An aileron hangs in a cut-out at the rear of a drone's wing. This part closes the wing ahead of it and carries its hinge lugs.

- Datum: the wing's trailing edge, and the middle of the 693 mm long aileron.
- The hinge line is 50 mm ahead of the trailing edge. The part's rear face must be 62 mm ahead, to clear the aileron's nose.
- The wing's foam core ends 66.5 mm ahead.
- At the rear face the skins' insides are 15.1 mm apart, at equal heights all along. Toward the front each skin spreads by 6.2° from the middle.
- Three lugs, each 3 mm thick with a tongue 6 mm high and 3 long, sit at the middle and 350.5 mm to either side.
- Free length: 359 mm inboard of the middle, 400 outboard.
- The aileron's rod puts up to 115 N, fore and aft, on the inboard lug.
- Two per aircraft, 240 a year.

Only 4.5 mm is free between the core and the rear face, and the lugs' tongues are 3 mm long. A flat strip of 3 mm birch ply fits both: the tongues end flush with its front. It is laser-cut, and varnished on its two faces only: the long edges and the slots are sanded free of char and stay bare for the glue.

As the skins keep the same distance all along, the strip is a plain rectangle, 14.8 mm high, with a 0.15 mm glue line to each skin at the rear face. As the skins spread toward the front, the glue line grows to 0.5 mm there, and the epoxy must be thickened to fill it. The strip is 713 mm long, which leaves 4.4 mm of wood outside each end slot.

The three slots are 3.15 × 6.15 mm and set the lugs' spacing, so the hinge line needs no jig for it. About 4.3 mm of wood remains above and below each.

A 115 N pull on the inboard lug is taken by the tongue's glued sides, 54 mm². They see 2.1 MPa, which an epoxy joint in ply should bear; a pull test has to confirm it.

The part in FreeCAD (millimetres):

```python
"""Wing shroud spar. x runs along the span from the aileron's middle, y aft, z up from midway between the skins.
y = 0 is the strip's middle plane, 63.5 ahead of the wing's trailing edge."""

import math
import FreeCAD as App
import Part
from FreeCAD import Vector

BOND = 0.15  # glue line
PLY = 3
EDGE = 1.2
WEDGE = 6.2  # half the angle of the trailing edges
SECTIONS, SKIN, END_PLAY = 2, 0.4, 2.5  # section and aileron
SHROUD = 62
SECTION = 340
PLATE = 2
LINK = 5


def block(x, length, height):
    """A block as thick as the ply, centred at x along the span."""
    return Part.makeBox(length, PLY, height, Vector(x - length / 2, -PLY / 2, -height / 2))


def flank(ahead):
    """Half the thickness of a trailing edge wedge, so far ahead of the edge."""
    return EDGE + ahead * math.tan(math.radians(WEDGE))


def control_length():
    return SECTIONS * (SECTION + 2 * PLATE) + (SECTIONS - 1) * LINK


def lug_places():
    """The middle lug places an aileron along the span, and the end play lets each surface grow for 40 K and by its glue lines."""
    half = control_length() / 2 + END_PLAY + PLY / 2
    return -half, half


half = lug_places()[1] + 6
z = flank(SHROUD) - SKIN - BOND
outline = block(0, 2 * half, 2 * z)
openings = [block(x, PLY + BOND, 6 + BOND) for x in (*lug_places(), 0)]

result = outline.cut(openings)
Part.show(result)
```
